A skin for a powered left hand with thumb and four fingers. Places are along the forearm (x) and toward the palm (z), from the centre of the wrist's face.
- It gives the hand its looks and grip, and is the only seal over the mechanism. Fillers inside are shaped to suit it.
- The thumb pivots at 90/17 and its lever ends at 161/66.5. The fingers pivot at 124/-2; the levers of index and middle finger end at 173/55, the wires of ring and little finger at 177/41 and 168/26. Each side opens by 35°.
- The mechanism's housing begins at x 32, and up to x 70 it fills the skin without play. A release ring, 41.5 mm across, moves up to x 9.2 and must stay within reach of the fingers.
- Grip at the fingertips: up to 90 N.
- Clinics change it often, without dismantling the hand.
- Sweat, food, washing, -10 to 40 °C.
- 150 a year for new hands; spares are extra.

The skin must stretch twice: over the knuckles when it is pulled on, and across the web between thumb and fingers each time the hand opens. Silicone does both, stays soft in the cold and can be washed.

The wall is 2.2 mm thick, and grows to 3.2 mm at the cuff. The hand is shaped nearly shut, with the tips of thumb and fingers close together, so that the skin is relaxed when gripping and stretched only when open. It is one closed piece with no seam over the mechanism, and the cuff is its only opening. The cuff ends at x 27.5, beyond the housing's rear wall and well clear of the release ring. Forty small notches pink its edge. Five shallow recesses form the nails.

The cuff seals by its squeeze. The housing's rear end is about 52 x 54 mm. A skin with just that size inside stands off by half a millimetre across when it is moulded 1% too wide, and lets washing water in. So the core is 2 mm narrower across at the housing's rear end, and the skin grips there with a stretch of 4%, or 3% when it is moulded 1% too wide. The core is still 1.7 mm narrower at x 42, and the difference fades out toward x 70, so the skin has no step inside.

It is pressed on a core and stretches off it. Thumb and fingers curl toward each other, so the piece lies tilted by 50° in the mould, with the draw between them. A loose insert forms the palm side of the fingers and is taken out by hand.

CAD program (CadQuery, mm):

```python
"""Glove. Its x runs between thumb and fingers."""

import math
import cadquery as cq
from cadquery import Vector

PALM = [(8, -1, 0, -30, 30, 59, 0), (24, 0, 1, -30, 30, 61, 0), (42, 3, 6, -30, 30, 64, 0), (62, 5, 7, -32, 32, 63, 0.1),
        (84, 1, -3, -37, 37, 60, 0.3), (105, 1, -12, -41, 38, 53, 0.4), (121, -5, 6, -43, 36, 45, 0.7), (141, 3, 24, -43, 34, 37, 0.9)]
FINGERS = [[(154, 22, 6, 41, 20, 24), (162, 20.5, 19, 60, 20, 24), (170, 18.5, 36, 75, 19, 22), (171, 17.5, 49, 82, 17, 21), (175, 16.5, 65, 84, 14, 15)],
           [(156, 1, 5, 36, 19, 22), (165, -0.5, 17, 58, 19, 22), (171, -2, 36, 78, 18, 19), (172.5, -2, 51, 84, 17, 18), (175, -1.5, 65.5, 85, 14, 14)],
           [(154, -19, 6, 30, 17, 21), (166, -20, 15, 52, 17, 20), (172, -21, 32, 68, 17, 18), (177, -21.5, 47, 65, 16, 16), (184, -22, 56, 59, 13, 11)],
           [(147, -36, 8, 25, 14, 19), (157, -38, 14, 40, 15, 17), (166, -39, 23, 48, 15, 16), (171, -39.5, 33, 48, 14, 14), (179, -40, 41, 48, 12, 11)]]
THUMB = [(105, 16, 36, 54, 36, 41), (115, 13, 50, 41, 29, 28), (126, 11, 54, 23, 24, 21), (143, 10, 61, 22, 23, 23), (158, 9, 65, 24, 22, 21), (167, 8.5, 71, 24, 16, 14)]
NAILS = [(-1, 13, 28), (-1, 13, 25), (-1, 13, 15), (-1, 13, 0), (1, 16, 35)]  # side of the digit, length, lean toward the thumb side
THENAR = 3
GLOVE_WALL = 2.2
CUFF = 27.5
CUFF_GRIP = 1.1  # taken off the core's cage all round, behind the thumb; it makes the skin 2 narrower across at the housing's rear end
PINKS = 40
GLOVE_TILT = 50


def sin(degrees):
    return math.sin(math.radians(degrees))


def cos(degrees):
    return math.cos(math.radians(degrees))


def polar(length, degrees):
    """A step in the side plane, turned from +x toward +z."""
    return Vector(length * cos(degrees), 0, length * sin(degrees))


def hand_cage(palm=PALM, fingers=FINGERS, thumb=THUMB):
    """Corners and quads of the cage that the hand's skin is stretched in: rings along the palm, and a branch for each digit."""
    corners, quads = [], []

    def ring(points):
        corners.extend(points)
        return list(range(len(corners) - len(points), len(corners)))

    def bridge(a, b):
        quads.extend((a[i - 1], a[i], b[i], b[i - 1]) for i in range(len(a)))

    def branch(root, rows, angles, swell):
        for x, y, z, slope, wide, thick in rows:
            across, up = Vector(0, wide / 2, 0), polar(thick / 2, slope + 90)
            new = ring([Vector(x, y, z) + (across * cos(a) + up * sin(a)) * swell for a in angles])
            bridge(root, new)
            root = new
        return root

    rings = []
    for x, z, slope, y0, y1, thick, square in palm:
        half = [((1 - square) * cos(18 + 36 * k) + square * (1 - k / 2), (1 - square) * sin(18 + 36 * k) + square) for k in range(5)]
        rings.append(ring([Vector(x, (y0 + y1 + a * (y1 - y0)) / 2, z) + polar(b * thick / 2, slope + 90) for a, b in half + [(-a, -b) for a, b in half]]))
    cuff, (rear, middle, front), knuckles = rings[0], rings[THENAR:THENAR + 3], rings[-1]
    for a, b in zip(rings, rings[1:]):
        bridge(a, b)
    quads[:] = [q for q in quads if middle[1] not in q] + [(cuff[k + 1], cuff[k], cuff[9 - k], cuff[8 - k]) for k in range(4)]
    for k, rows in enumerate(fingers):
        quads.append(tuple(branch([knuckles[k], knuckles[k + 1], knuckles[8 - k], knuckles[9 - k]], rows, range(45, 360, 90), 1.5)))
    tip = branch([middle[0], rear[0], rear[1], rear[2], middle[2], front[2], front[1], front[0]], thumb, range(0, 360, 45), 1.1)
    x, y, z, slope = thumb[-1][:4]
    corners[middle[1]] = Vector(x, y, z) + polar(4, slope)
    quads.extend((tip[k - 1], tip[k], tip[(k + 1) % 8], middle[1]) for k in range(1, 8, 2))
    return corners, quads


def patches(corners, quads):
    """A bicubic patch (4 x 4 poles) for each quad of a cage; together they are its smooth subdivision surface."""
    inner, round_corner = {}, [[] for _ in corners]
    valence = [sum(k in q for q in quads) for k in range(len(corners))]
    for q in quads:
        for a, b, c, d in (q[k:] + q[:k] for k in range(4)):
            inner[a, b] = (corners[a] * valence[a] + (corners[b] + corners[d]) * 2 + corners[c]) / (valence[a] + 5)
            round_corner[a].append((b, d))
    on = [sum((inner[a, b] for b, _ in fan[1:]), inner[a, fan[0][0]]) / len(fan) for a, fan in enumerate(round_corner)]
    behind = {(a, d): inner[a, b] for a, fan in enumerate(round_corner) for b, d in fan}
    edge = {pair: (inner[pair] + behind[pair]) / 2 for pair in inner}
    nets = [[[on[a], edge[a, d], edge[d, a], on[d]], [edge[a, b], inner[a, b], inner[d, a], edge[d, c]],
             [edge[b, a], inner[b, c], inner[c, d], edge[c, d]], [on[b], edge[b, c], edge[c, b], on[c]]] for a, b, c, d in quads]
    return nets, on, [[(edge[a, b] - on[a], edge[a, d] - on[a]) for b, d in fan] for a, fan in enumerate(round_corner)]


def patch_face(net):
    """The face of a bicubic patch: ruled between two of its sides, then pulled onto all 16 poles."""
    first, last = (cq.Edge.makeBezier([row[k] for row in net]) for k in (0, 3))
    face = cq.Face.makeRuledSurface(first, last)
    surface = face._geomAdaptor()
    surface.IncreaseDegree(3, 3)
    for i, row in enumerate(net, 1):
        for j, pole in enumerate(row, 1):
            surface.SetPole(i, j, pole.toPnt())
    return face.trim(0.0, 1.0, 0.0, 1.0)


def hand_body(wall=0.0, grip=0.0):
    """The hand as a solid, or the room that is left inside a wall; grip narrows its cage behind the thumb."""
    rear = [(x, z, slope, y0 + grip, y1 - grip, thick - 2 * grip, square) for x, z, slope, y0, y1, thick, square in PALM[:THENAR]]
    corners, quads = hand_cage(rear + PALM[THENAR:])
    nets, on, tangents = patches(corners, quads)
    goals = [p - sum((a.cross(b) for a, b in fan), Vector()).normalized() * wall for p, fan in zip(on, tangents)]
    for _ in range(8 if wall else 0):
        corners = [c + goal - p for c, goal, p in zip(corners, goals, on)]
        nets, on, _ = patches(corners, quads)
    return cq.Solid.makeSolid(cq.Shell.makeShell([patch_face(net) for net in nets]))


Y = Vector(0, 1, 0)


def glove_recesses():
    """The five nails, and all that lies behind the pinked cuff."""
    nails = cq.Workplane()
    for rows, (face, length, lean) in zip([*FINGERS, THUMB], NAILS):
        tip, joint = Vector(rows[-1][:3]), Vector(rows[-2][:3])
        way = (tip - joint).normalized()
        up = way.cross(Y).normalized() * face
        wide, thick = rows[-2][4:]
        bed = cq.Plane(
            origin=tip - way * (length / 2 - (2 if face > 0 else -1)),
            xDir=way,
            normal=up * cos(lean) + up.cross(way) * (face * sin(lean)),
        )
        outlines = [
            cq.Sketch()
            .rect(length - 4 + 12 * out, 1.6 * out * wide)
            .vertices()
            .fillet(0.55 * out * wide)
            .reset()
            .moved(cq.Location(Vector(0, 0, out * thick)))
            for out in (0.15, 0.7)
        ]
        nail = cq.Workplane(bed).placeSketch(*outlines).loft(ruled=True)
        nails = nails.add(nail.val())
    nails = nails.combine().cut(hand_body(0.4))

    cuff = cq.Workplane(origin=(0, -50, -50)).box(CUFF, 100, 100, centered=False)
    pink = (
        cq.Workplane(origin=(0, 0, 22))
        .polyline([(CUFF - 0.5, -2.2), (CUFF + 1.3, 0), (CUFF - 0.5, 2.2)])
        .close()
        .extrude(14)
    )
    pinks = [pink.rotate((0, 0, 0), (1, 0, 0), 360 * (k + 0.3) / PINKS).val() for k in range(PINKS)]
    return nails, cq.Workplane(obj=cuff.val().fuse(*pinks).clean())


def glove_as_worn():
    # the cuff is drawn as moulded, before the housing stretches it
    glove = cq.Workplane(obj=hand_body()).cut(hand_body(GLOVE_WALL, CUFF_GRIP))
    for recess in glove_recesses():
        glove = glove.cut(recess)
    return glove


result = glove_as_worn().rotate((0, 0, 0), (0, 1, 0), GLOVE_TILT)
```
